When a drone's arm swings open, two aluminium hooks catch an upright bar and must hold it there in flight. The bar slides sideways by 6 mm in slots 6.06 mm wide, cut through two walls that are 4 mm thick and 33 mm apart; the block around them is 41 mm high. From the bar's middle, the hooks bear between 4.2 and 14.4 mm above and below. One hook may pull with 1,200 N. A push button's M4 stud joins the bar at its middle, square to the pull. Dust and pesticide get in, the wedge on the hooks rubs the bar at every opening, and 1,200 bars are needed a year.

A round bar slides freely and meets the hooks' wedges on a clean line. The slots set it at 6 mm, and a length of 41 mm fills both walls without standing proud.

The weakest section is the tapped M4 hole in the middle. With 1,200 N on one hook, the far wall carries about 300 N, so the middle bends by 300 x 18.5 = 5,550 N mm. The section left beside the hole has a modulus of 12 mm³, which gives about 460 MPa. That rules out soft stainless, so I choose 420, hardened to 48 HRC. It is turned from bar, cross-drilled and tapped while soft, then hardened and ground for a close sliding fit. Chamfers of 0.4 mm help it into the slots.

The model, in CadQuery:

```python
"""Latch bar."""

import cadquery as cq

KNUCKLE_H = 41
LATCH_D = 6
ROD_THREAD = 4
LEAD_IN = 0.4

rod_bore = cq.Workplane("XZ").circle(ROD_THREAD / 2).extrude(LATCH_D, both=True)

result = (
    cq.Workplane("XY")
    .cylinder(KNUCKLE_H, LATCH_D / 2)
    .edges("%CIRCLE")
    .chamfer(LEAD_IN)
    .cut(rod_bore)
)
```
